Resin and hardener each need a rigid line from a post on our trolley to a point above its deck where a hose takes over. Both lines have the same shape; with 12 machines a year that makes 24.

From the lower end, the line rises straight up and then turns to one side. Its far end is 553 mm out and 1,877 mm up, and points 5° below the horizontal. Both ends take cutting-ring fittings for 22 mm tube. Clamps for 22 mm tube hold one line at 130 and 1,067 mm above its lower end, and the other at 195 and 1,132.

The liquid has 5 Pa·s and flows at up to 3 l/min; losses should stay under 3 bar. Relief valves open at 55 bar. A snagged hose may pull the far end sideways with 100 N. The contents must not meet rust or paint.

Fittings and clamps fix the outside at 22 mm; wall and bend are mine to choose. Seamless 304 tube with a 2 mm wall needs no coating inside or out. At 55 bar the hoop stress is 5.5 × 18 / (2 × 2) = 25 MPa.

The 18 mm bore loses about 1 bar per metre at 3 l/min, or 2.4 bar over the developed length of 2.45 m. That is inside the limit, though a thicker wall would soon exceed it.

One bend of 95° at a 60 mm centre-line radius joins a straight of 1,860 mm to one of 490 mm. A single bend needs one set-up, and both ends stay straight for the cutting rings.

The snagged hose is the hardest load. Above the lower-set clamp, bending and twist add up to about 160 MPa, against a yield strength of 210.

The part in FreeCAD (millimetres):

```python
"""Feed pipe."""

import math
import FreeCAD as App
import Part
from FreeCAD import Vector


def polar(radius, angle):
    return radius * math.cos(math.radians(angle)), radius * math.sin(math.radians(angle))


PIPE_D = 22
PIPE_WALL = 2
PIPE_RISE = 1860
PIPE_R = 60
PIPE_BEND = 95
PIPE_OUT = 490


def circle(d):
    return Part.Wire(Part.makeCircle(d / 2))


section = Part.Face([circle(PIPE_D), circle(PIPE_D - 2 * PIPE_WALL)], "Part::FaceMakerBullseye")
riser = section.extrude(Vector(0, 0, PIPE_RISE))

bend_centre = Vector(PIPE_R, 0, PIPE_RISE)
bend_start = section.translated(Vector(0, 0, PIPE_RISE))
bend = bend_start.revolve(bend_centre, Vector(0, 1, 0), PIPE_BEND)

out, up = polar(PIPE_OUT, 90 - PIPE_BEND)
bend_end = bend_start.rotated(bend_centre, Vector(0, 1, 0), PIPE_BEND)
outlet = bend_end.extrude(Vector(out, 0, up))

result = riser.multiFuse([bend, outlet]).removeSplitter()
Part.show(result)
```
